Three reagent pumps, four valves and a water heater, 2 kg together, hang on one upright carrier between two posts that offer M4 threads at (0, 0), (303, 0), (0, 114) and (303, 114), x to the right and z up from the lower left one. The posts cover x −10 to 50 and 250 to 310. The pumps' motors, 42 square, reach through it at x 82, 150 and 218, z 90, each with M3 screws 27 to either side; the valves take M3 screws 8 to either side of (73, 10), (125, 28), (177, 10) and (229, 28); the heater stands 8 clear of the opposite face on M4 fixings at (140, 7) and (140, 61). Joints may weep phosphoric or dilute hydrochloric acid. Space runs from x −50 to 315 and z −20 to 132, and 120 a year are wanted.

Twenty newtons on four screws is a light load, so weeping acid picks the material: 304 sheet, 2 mm, laser cut and left flat. It stands cold phosphoric acid, but dilute hydrochloric pits it, and its pressed nuts sooner, so a weep has to be rinsed off and its joint mended as soon as it is found. At 325 × 138 it laps both posts and stays inside the space.

Motor windows are 44 square, 1 mm clear all round. Neighbouring pumps leave a 24 mm web between windows, and it has to take two M3 nuts 14 apart, each centred 5 mm from a window's edge. The nuts are pressed into 4.2 holes, so pumps can be changed from their own side. In stainless sheet they must be of the hardened kind. The valves have threads of their own and need only 3.4 clearance holes. Two 7.1 holes take pressed standoffs, hardened too, for the heater, which keeps it off the plate and on the side away from pump heads and valves. At the brief's z 61 the upper one would be centred 7 mm from the edge of the middle motor's window, and a pressed standoff of this size needs 8. So both holes sit 1 mm below the brief's points, at z 6 and 60, and the designer who places the heater is asked to lower it by that 1 mm.

CAD program (CadQuery, mm):

```python
"""Fluids plate.

The brief's datum, the lower left post thread, lies at x 55, z 82. The plate's face on the posts is at y 405, and y runs from there towards pump heads and valves.
"""

import math
import cadquery as cq

CLEAR = {3: 3.4, 4: 4.5, 5: 5.5, 6: 6.6}
CLINCH_HOLE, STANDOFF_HOLE = {3: 4.2, 4: 5.4}, {3: 4.2, 4: 7.1}
UPRIGHT_Y = 395
UPRIGHT_T = 10
UPRIGHT_BACK = UPRIGHT_Y + UPRIGHT_T
PLATE_T, PLATE_X = 2, (40, 365)
FLUIDS_Z = (70, 208)
FLUIDS_FIXINGS = [(x, z) for x in (55, 358) for z in (82, 196)]
DOSER_X, DOSER_Z, DOSER_CUT, DOSER_PITCH = (137, 205, 273), 172, 44, 54
VALVE_X, VALVE_Z, VALVE_STAGGER, VALVE_PITCH = (128, 180, 232, 284), 92, 18, 16
WATER_HEATER_AT = (195, 115)  # 1 below the brief's place: the upper standoff needs 8 from its centre to the motor's window
WATER_HEATER_PITCH = 54


def front(y):
    """The workplane at that depth, with x and z as its coordinates."""
    return cq.Workplane("XZ", origin=(0, y, 0))


def polar(r, angles, centre=(0, 0)):
    return [(centre[0] + r * math.cos(math.radians(a)), centre[1] + r * math.sin(math.radians(a))) for a in angles]


def frame_plate(heights, fixings):
    return (
        front(UPRIGHT_BACK)
        .pushPoints([(sum(PLATE_X) / 2, sum(heights) / 2)])
        .rect(PLATE_X[1] - PLATE_X[0], heights[1] - heights[0])
        .extrude(-PLATE_T)
        .edges("|Y")
        .fillet(4)
        .pushPoints(fixings)
        .hole(CLEAR[4])
    )


DOSER_FIXINGS = [p for x in DOSER_X for p in polar(DOSER_PITCH / 2, (0, 180), (x, DOSER_Z))]
VALVE_AT = [(x, VALVE_Z + VALVE_STAGGER * (k % 2)) for k, x in enumerate(VALVE_X)]
VALVE_FIXINGS = [p for at in VALVE_AT for p in polar(VALVE_PITCH / 2, (0, 180), at)]
WATER_HEATER_FIXINGS = polar(WATER_HEATER_PITCH / 2, (90, 270), WATER_HEATER_AT)

doser_windows = (
    front(UPRIGHT_BACK)
    .pushPoints([(x, DOSER_Z) for x in DOSER_X])
    .rect(DOSER_CUT, DOSER_CUT)
    .extrude(-PLATE_T)
    .edges("|Y")
    .fillet(3)
)

result = (
    frame_plate(FLUIDS_Z, FLUIDS_FIXINGS)
    .cut(doser_windows)
    .pushPoints(DOSER_FIXINGS)
    .hole(CLINCH_HOLE[3])
    .pushPoints(VALVE_FIXINGS)
    .hole(CLEAR[3])
    .pushPoints(WATER_HEATER_FIXINGS)
    .hole(STANDOFF_HOLE[4])
)
```
